- The base cabinet of a die bonder has a lift-off panel on each long side. This part is what the panel's top closes against and what its two latches pull on.
- Measure depth from the cabinet's outer face and height from the underside of the top rail, a steel tube in a welded and painted frame.
- The panel's folded edge ends 17 mm deep. Its top is 2 mm below the rail.
- The latches sit 900 mm apart about the middle. Each turns an 18 mm wide tongue upward. The tongue's front is 20 mm deep and its tip 26 mm below the rail.
- The bay is 1,035 mm long between the posts.
- The gap over the panel must not open straight into the electrics.
- The panel stands on pins, so only closing push and latch pull act here, about 20 N by hand.
- Dry room, 20 to 25 °C. 240 a year.

The panel's edge stops at 17 mm and the latch tongue starts at 20 mm. That leaves 3 mm, so the stop is a flat strip 3 mm thick. A thicker one would keep the latch from turning, and a thinner one would let the panel rattle.

It hangs 40 mm below the rail. The tongue's tip is 26 mm down, so 14 mm of tongue lies behind the strip. A 25 mm strip would miss it altogether.

I run it the full 1,035 mm from post to post. Two short pieces would serve the latches, but the whole strip also backs the 2 mm gap over the panel and supports the panel's top edge all along.

S235 flat bar comes in this section, so the only cut is to length. It welds to the rail and is painted with the frame. It needs no holes or bends.

The part in build123d (millimetres):

```python
"""Side door stop. x runs along the strip from its middle, y up from its lower edge, which lies 40 below the rail.
z = 0 is its front face, 17 deep in the cabinet, and z points outward."""

from build123d import *

def about(middle, size):
    return middle - size / 2, middle + size / 2


DEPTH = 1195
UP = (0, 0, 1)
REAR = (1, 0, 0)
LEFT = (0, 1, 0)
AXES = {"X": REAR, "Y": LEFT, "Z": UP}
ADD = Mode.ADD
TUBE = 60
SKIN = 20  # the front door and the rear panel lie over the posts
BAY = DEPTH - 2 * (SKIN + TUBE)
STRIP_H, STRIP_T = 40, 3  # door stops


def across(axis, level):
    return {"X": Plane.YZ, "Y": Plane.XZ, "Z": Plane.XY}[axis].offset(-level if axis == "Y" else level)


def block(x, y, z, mode=ADD, r=0, axis="Z"):
    """A box between limits; r rounds the edges that run along axis."""
    spans = [sorted(x), sorted(y), sorted(z)]
    if not r:
        with Locations(tuple((a + b) / 2 for a, b in spans)):
            Box(*(b - a for a, b in spans), mode=mode)
        return
    start, end = spans.pop("XYZ".index(axis))
    with BuildSketch(across(axis, start)) as section:
        with Locations(tuple((a + b) / 2 for a, b in spans)):
            RectangleRounded(*(b - a for a, b in spans), r)
    extrude(section.sketch, end - start, dir=AXES[axis], mode=mode)


with BuildPart() as part:
    block(about(0, BAY), (0, STRIP_H), (-STRIP_T, 0))

result = part.part
```
